This is the floor of the left track pod on an outdoor cargo carrier. It carries electrics and two 14.5 kg battery packs. Positions are (u, y) in mm: u outward from the pod's middle, y rearward from its nose.

- Two rails below: tops at u ±102.7 to ±128.1, y 3.8 to 1,496.1, with corner radii of 4.5. The inboard one is interrupted from y 62 to 218.
- Foam seal on top: outer edge at u ±127.6, y 326.6 to 588.
- Chain and motor plate: everything inboard of u −96.35, y 27.3 to 269.
- Rivet nut heads, 11 across: (±77, 907).
- Cable tube, 15.9 across: (−83, 358).
- M10 jack nut, 12.4 collar: (−62, 182).
- Brake lever, 8 across: u 94.65, its axis sweeping y 179 to 210.
- M4 fixings, sealed below: (−10, 399), (−10, 465), (18, 366), (98, 366), (−96 and −56, 464 and 560).
- M3 standoffs: (−12 and 98, 480 and 560).
- Hands reach the edges.
- 2,000 a year.

A flat floor with many openings suits laser cutting, and 2,000 a year doesn't pay for a die 1.5 m long. S235 sheet, 2.28 mm thick, spans the 205 mm between the rails and is thick enough for clinch nuts.

Over most of its length the deck is 246 wide. That leaves the outer 5 mm of each rail, mostly its rounded corner, bare for the weld. Under the foam it widens to 255.2, so the seal lies on one unbroken surface.

A notch from y 26.8 to 269.5 clears the chain and motor plate. The brake lever gets a slot 11 wide and 49 long, which also allows for its tilt. Holes of 13 mm clear the rivet nut heads. The M4 holes are 5.4 mm for closed clinch nuts, and the M3 holes 4.2 mm for standoffs, so no water comes up through the threads. The cut edges are broken by 0.3 mm for hands.

CAD program (build123d, mm):

```python
"""Left deck."""

from build123d import *

SKIN = 1.9
PANEL = 2.28
SLAB = 6.35
TUBE = 25.4
WELD_NUT_HOLE = {8: 10.6, 10: 12.6}
CLINCH_HOLE = {3: 4.2, 4: 5.4, 5: 6.35}
RIVET_NUT_HEAD = 11
SEAM = 0.5
EDGE_BREAK = 0.3  # brushed onto the cut edges that hands meet, on pieces too long to tumble
LEFT, RIGHT = SIDES = (1, -1)
POD_HALF = 130.5
COVER_U, COVER_GAP = POD_HALF - SKIN, 0.5  # the covers drop over the coated frame with this gap a side
FRAME_U = COVER_U - COVER_GAP
RAIL_IN = FRAME_U - TUBE
FRAME_FRONT = SKIN
FRAME_REAR = 1498
RAIL_FRONT, RAIL_REAR = FRAME_FRONT + SKIN, FRAME_REAR - SKIN
CROSS_BOLT_U = 77
DECK_HALF = 123
MOTOR_Y = 180
MOTOR_FACE_U = -RAIL_IN + SLAB
GEARBOX_L = 62
STATOR_L = 118
RELEASE_U = MOTOR_FACE_U + GEARBOX_L + STATOR_L + 11
RELEASE_SLOT, RELEASE_SLOT_Y = (11, 38), MOTOR_Y + 13  # width and travel in the deck, for the lever's whole throw with a new or a worn chain
JACK_AT = (-62, MOTOR_Y + 2)
MOUNT_REAR = 269
NOSE_L = 330
MID_FRONT = NOSE_L + 0.5
MID_REAR = {LEFT: 583, RIGHT: 505}
WALL_SEAL_W = 10
HATCH_Y = {LEFT: 452, RIGHT: 418}
PACK_ROD_Y = {LEFT: 907, RIGHT: 746}
HARNESS_U, HARNESS_Y, CONTACTOR_U, CONTACTOR_AHEAD, CONTACTOR_SCREWS = -83, 358, -10, 20, 33
GUARD_TUBE_D = 15.875
CONVERTER_AT, CONVERTER_SCREWS, RADIO_AT, RADIO_SCREWS = (58, 366), 40, (-76, 512), (20, 48)
BOARD_AT = (43, 520)
BOARD_HOLES = (55, 40)
JUNCTION_AT = (-80, 448)
JUNCTION_SCREWS = 32


def corners(a, b):
    return [(i * a, k * b) for i in SIDES for k in SIDES]


def deck_screws(side):
    """The M4 screws that hold the electrics: the contactor, then converter and radio (left) or junction block (right)."""
    holes = [(CONTACTOR_U, HATCH_Y[side] - CONTACTOR_AHEAD + k * CONTACTOR_SCREWS) for k in SIDES]
    if side == RIGHT:
        return holes + [(JUNCTION_AT[0], JUNCTION_AT[1] + k * JUNCTION_SCREWS) for k in SIDES]
    return holes + [(CONVERTER_AT[0] + k * CONVERTER_SCREWS, CONVERTER_AT[1]) for k in SIDES] + [(RADIO_AT[0] + u, RADIO_AT[1] + y) for u, y in corners(*RADIO_SCREWS)]


BOARD_SCREWS = [(BOARD_AT[0] + u, BOARD_AT[1] + y) for u, y in corners(*BOARD_HOLES)]
SIDE = Plane.YZ
TOP = Plane.XY
Z = (0, 0, 1)


def outline(plane, points):
    """A polygon; a third number rounds that corner."""
    with BuildSketch() as sketch:
        area = sum(a[0] * b[1] - a[1] * b[0] for a, b in zip(points, points[1:] + points[:1]))
        Polygon(*[point[:2] for point in (points if area > 0 else points[::-1])], align=None)
        for a, b, r in (point for point in points if len(point) == 3):
            fillet(sketch.vertices().sort_by_distance((a, b))[0], r)
    return plane * sketch.sketch


def panel(plane, a0, a1, b0, b1, r=0):
    """A rectangle between two pairs of edges."""
    return outline(plane, [(a, b, r) if r else (a, b) for a, b in ((a0, b0), (a1, b0), (a1, b1), (a0, b1))])


def circles(plane, d, centres):
    with BuildSketch() as sketch:
        with Locations(*centres):
            Circle(d / 2)
    return plane * sketch.sketch


def slots(plane, w, travel, angle, centres):
    with BuildSketch() as sketch:
        with Locations(*centres):
            SlotCenterToCenter(travel, w, rotation=angle)
    return plane * sketch.sketch


def cut_edges(piece, t):
    """The edges that the laser leaves on both faces of a sheet of thickness t, without those of round holes."""
    normals = {}
    for face in piece.faces():
        for edge in face.edges():
            normals.setdefault(edge, []).append(face.normal_at(edge @ 0.5))
    return [edge for edge, sides in normals.items() if sides[0].dot(sides[-1]) < 0.99 and not edge.is_closed and abs(edge.length - t) > 0.001]


def handed(piece, side):
    return piece if side == LEFT else mirror(piece, SIDE)


brushed = True
side = LEFT
brushed = brushed

notch_u, notch_ys = MOTOR_FACE_U + 0.3, (FRAME_FRONT + TUBE - 0.5, MOUNT_REAR + 0.5)
with BuildPart() as deck:
    extrude(panel(TOP, -DECK_HALF, DECK_HALF, RAIL_FRONT, RAIL_REAR, 3), PANEL, dir=Z)
    extrude(panel(TOP, SEAM - FRAME_U, FRAME_U - SEAM, MID_FRONT - WALL_SEAL_W, MID_REAR[side] + WALL_SEAL_W, 2), PANEL, dir=Z)  # full width under the housing's seals
    extrude(panel(TOP, -POD_HALF, notch_u, *notch_ys), PANEL, both=True, mode=Mode.SUBTRACT)
    extrude(circles(TOP, RIVET_NUT_HEAD + 2, [(k * CROSS_BOLT_U, PACK_ROD_Y[side]) for k in SIDES]), PANEL, both=True, mode=Mode.SUBTRACT)
    extrude(circles(TOP, GUARD_TUBE_D + 0.3, [(HARNESS_U, HARNESS_Y)]), PANEL, both=True, mode=Mode.SUBTRACT)
    extrude(circles(TOP, WELD_NUT_HOLE[10], [JACK_AT]), PANEL, both=True, mode=Mode.SUBTRACT)
    extrude(slots(TOP, *RELEASE_SLOT, 90, [(RELEASE_U, RELEASE_SLOT_Y)]), PANEL, both=True, mode=Mode.SUBTRACT)  # for the brake's release lever
    extrude(circles(TOP, CLINCH_HOLE[4], deck_screws(side)), PANEL, both=True, mode=Mode.SUBTRACT)
    if side == LEFT:
        extrude(circles(TOP, CLINCH_HOLE[3], BOARD_SCREWS), PANEL, both=True, mode=Mode.SUBTRACT)
    if brushed:
        chamfer(cut_edges(deck.part, PANEL), EDGE_BREAK)

result = handed(deck.part, side)
```
